Needed: 400 lugs a year, used in pairs, to hold the upper eye of a pallet truck's lifting cylinder.
- Datum: the cylinder's pin axis, with x toward the forks.
- The pin is 25 mm in diameter and is slipped in by hand from the side.
- The eye is 31 wide; the lugs' inner faces stand 32 apart.
- Above is a cross plate with its underside 40 above the axis. It runs from x = -30 to x = 137, where the forks' back plate begins.
- Side plates stand 80 either side of the centre. Each has a 38 mm hole in line with the pin, which lets pin and reamer in from the side.
- Load: 27.5 kN upward on the pair at most. The cylinder tilts less than 3° in a stroke of 110.

The cylinder pushes the lugs against the plate above, so they work mainly in compression. Each takes 13.7 kN. On 25 x 15.88 mm of bore that is 35 MPa, low for S355 and for a pin that is slipped in.

The lug is laser-cut from 15.88 mm plate. A 26 mm radius round the axis leaves 13.5 mm beside the bore. From there the outline widens to a foot 98 mm long against the cross plate.

The foot is lopsided: 28 toward the rear, where the cross plate ends at 30, and 70 toward the forks, because the load has to travel that way to the back plate. The bore is reamed after welding, in line with its twin, so the pin passes both by hand.

The part in FreeCAD (millimetres):

```python
"""Ram top lug."""

import math
import FreeCAD as App
import Part
from FreeCAD import Vector

T16 = 15.88
YOKE_Z = 765
BIG_PIN = 25
RAM_TOP = Vector(-150, 725, 0)


def sin(a):
    return math.sin(math.radians(a))


def cos(a):
    return math.cos(math.radians(a))


def polar(r, a):
    return Vector(r * cos(a), r * sin(a), 0)


def bearing_of(v):
    return math.degrees(math.atan2(v.y, v.x))


top = YOKE_Z - RAM_TOP.y
radius = 26
right = Vector(70, top, 0)
left = Vector(-28, top, 0)

# Where the straight sides run tangent into the round end
right_tangent = polar(radius, bearing_of(right) - math.degrees(math.acos(radius / right.Length)))
left_tangent = polar(radius, bearing_of(left) + math.degrees(math.acos(radius / left.Length)))

outline = Part.Wire([
    Part.LineSegment(right_tangent, right).toShape(),
    Part.LineSegment(right, left).toShape(),
    Part.LineSegment(left, left_tangent).toShape(),
    Part.Arc(left_tangent, Vector(0, -radius, 0), right_tangent).toShape(),
])
lug = Part.Face(outline).extrude(Vector(0, 0, T16))
lug = lug.cut(Part.makeCylinder(BIG_PIN / 2, T16 + 2, Vector(0, 0, -1)))

result = lug
Part.show(result)
```
